Inside a closed lamp head, this part gathers the light of three LEDs, 4.4 W in all, and leads it to a frosted disc. Measured from the LED board's face, an O-ring of 19 mm bore and 2.5 mm cord lies on the board and is to be squeezed to 2 mm, while the disc's flange starts at 38.8 mm, with a centring step 39.6 mm across and 0.6 mm high facing back. Screw heads 2.4 mm high begin 12.2 mm from the beam's axis, two screw tips reach to 12.3 mm from it at 3.5 mm height, the housing is 43 mm wide at the disc, and 80,000 are needed every year.

Board and disc are held by different castings, so their distance varies. The reflector therefore stands on the O-ring, which takes up the difference and keeps the reflector pressed on the disc.

It is a bell 36.8 mm high, opening from 16.6 to 40 mm along a curve of 75 mm radius. The mouth takes the disc's step with 0.4 mm of play and measures 42.4 mm outside, within the housing's 43 mm.

At the foot, a shoulder 22.6 mm across presses on the crown of the ring's cord and passes the screw heads and tips by about 1 mm. Below it a short collar, 19 mm outside, centres the ring and ends 0.5 mm above the board, so the ring alone carries the force.

White polycarbonate reflects without a coating and stands the warmth of the LEDs. The walls are 1.2 mm measured across the beam's axis; square to the surface, the bell is about 1.0 mm thick just above the shoulder, and the shoulder itself is about 2 mm thick. The bell's widening shape leaves the mould easily.

CAD program (CadQuery, mm):

```python
"""Reflector. Its shoulder stands on an O-ring, which takes up the tolerances between board and window.

z = 0 is the shoulder's underside, 2 mm in front of the LED board's face, and z runs towards the disc.
FRONT and SEAT are measured from the lamp head's tilt axis.
"""

import cadquery as cq

FRONT = 38
WINDOW_D = 40
FRONT_WALL = 1.5
SEAT = -5.5
PAD_T = 0.5
PAD_SQUEEZE = 0.06
BOARD_T = 1.6
DIFFUSER_T = 1.2
REFLECTOR_WALL, REFLECTOR_R, SHOULDER_D, SHOULDER_H, THROAT_H = 1.2, 75, 22.6, 3, 1.5
RING_BORE = 19
RING_GAP = 2
THROAT_D = RING_BORE - 2 * REFLECTOR_WALL
BOSS_TOP = SEAT + PAD_T - PAD_SQUEEZE
BOARD_TOP = BOSS_TOP + BOARD_T
REFLECTOR_H = FRONT - FRONT_WALL - DIFFUSER_T - BOARD_TOP - RING_GAP


def tube(outer, bore, length):
    return cq.Workplane("XY").circle(outer / 2).circle(bore / 2).extrude(length)


def bell(wall):
    """The reflector's hollow, grown by wall."""
    return (
        cq.Workplane("XZ")
        .moveTo(THROAT_D / 2 + wall, 0)
        .radiusArc((WINDOW_D / 2 + wall, REFLECTOR_H), -REFLECTOR_R)
        .lineTo(0, REFLECTOR_H)
        .lineTo(0, 0)
        .close()
        .revolve(360, (0, 0, 0), (0, 1, 0))
    )


reflector = (
    bell(REFLECTOR_WALL)
    .union(cq.Workplane("XY").circle(SHOULDER_D / 2).extrude(SHOULDER_H))
    .cut(bell(0))
    .union(tube(RING_BORE, THROAT_D, -THROAT_H))
)

result = reflector
```
